- Closes a cooling chamber at the top and carries an oven of about 55 kg in a hood 573 mm square. 20 needed a year.
- Datum: cabinet's middle and front face, x right, y back. The oven's axis is at (-137, 365).
- The oven's mouth has a liner 379 mm across, which passes through without touching; 2 mm sponge round it is squeezed to 1.5.
- The oven's floor, at 180 °C, is held by M5 screws at ±238 and ±200 mm from its axis. It must be free to grow.
- The ceiling rests on side walls at x = ±400 and a back wall at y = 590. M5 fixings: x = ±416 at y = 130 and 480; y = 606 at x = -410, 130 and 380.
- Posts at x = ±490 and the door frame's back at y = 50 carry 5 mm sponge, squeezed to 3.5. On the door frame it lies 26 to 38 mm above the ceiling's underside.
- A lamp hangs from M5 at x = 350, y = 143 and 517; its cable passes at (350, 555).
- The earth wire for ceiling and hood is bolted to an M5 stud that points up at (-460, 670).

This sheet carries the oven across an 800 mm chamber, so I use 3.04 mm 304 where the walls have half that. It is laser cut and has one fold.

The front edge turns up 40 mm. That stiffens the front, where no wall stands below, and gives a flat face to press on the door frame's sponge. The sheet is 973 mm wide, which leaves the 3.5 mm for the sponge at each post. The hood's walls, welded on top, stiffen it further.

The mouth is 382 mm, so the hot liner hangs in it with 1.5 mm all round. Oven screws pass through 7 mm holes. At 160 K the oven's floor grows by 0.000017 x 311 x 160 = 0.85 mm at a screw, and the hole allows 1 mm.

Wall and lamp fixings are 5 mm holes for self-clinching studs, so no loose screw has to be held from above. Welding leaves scale, so the finish is pickled.

The part in CadQuery (millimetres):

```python
"""Ceiling."""

import cadquery as cq

PLATE_T = 3.04
WIDTH = 1140
POST = 80
SPAN = WIDTH - 2 * POST
CASING_D = 50
CHAMBER_W = 800
CHAMBER_BACK = 590
CEILING_BACK = 690
STRIP_GAP = 3.5
SEALED_W = SPAN - 2 * STRIP_GAP
CEILING_FRONT = CASING_D + STRIP_GAP
CEILING_FLANGE = 40
WALL_SCREW_Y, BACK_SCREW_X, FLANGE_HOLE = (130, 480), (-410, 130, 380), 16
LINER_SCREWS = [(s * (CHAMBER_W / 2 + FLANGE_HOLE), y) for s in (-1, 1) for y in WALL_SCREW_Y] + [(x, CHAMBER_BACK + FLANGE_HOLE) for x in BACK_SCREW_X]
LAMP_X, LAMP_Y, LAMP_L = 350, 330, 360
LAMP_CABLE_AT = (LAMP_X, 555)
GROMMET = 14
CAROUSEL_AT = (-137, 365)
MOUTH_HOLE = 382
OVEN_SCREWS = [(a * 238, b * 200) for a in (-1, 1) for b in (-1, 1)]
SLIDING_HOLE = 7
LUG = 7
CEILING_EARTH = (-460, 670)


def shifted(points, by):
    return [(x + by[0], y + by[1]) for x, y in points]


LAMP_STUDS = [(LAMP_X, LAMP_Y + s * (LAMP_L / 2 + LUG)) for s in (-1, 1)]

# sheet with its front flange folded up, inside radius PLATE_T
ceiling = (
    cq.Workplane("YZ")
    .moveTo(CEILING_BACK, 0)
    .lineTo(CEILING_FRONT + 2 * PLATE_T, 0)
    .tangentArcPoint((CEILING_FRONT, 2 * PLATE_T), relative=False)
    .lineTo(CEILING_FRONT, CEILING_FLANGE)
    .lineTo(CEILING_FRONT + PLATE_T, CEILING_FLANGE)
    .lineTo(CEILING_FRONT + PLATE_T, 2 * PLATE_T)
    .tangentArcPoint((CEILING_FRONT + 2 * PLATE_T, PLATE_T), relative=False)
    .lineTo(CEILING_BACK, PLATE_T)
    .close()
    .extrude(SEALED_W / 2, both=True)
)

ceiling = (
    ceiling.copyWorkplane(cq.Workplane("XY", origin=(0, 0, PLATE_T)))
    .pushPoints([CAROUSEL_AT])
    .hole(MOUTH_HOLE)
    .pushPoints(shifted(OVEN_SCREWS, CAROUSEL_AT))
    .hole(SLIDING_HOLE)
    .pushPoints(LINER_SCREWS + LAMP_STUDS + [CEILING_EARTH])
    .hole(5)  # self-clinching studs
    .pushPoints([LAMP_CABLE_AT])
    .hole(GROMMET)
)

result = ceiling
```
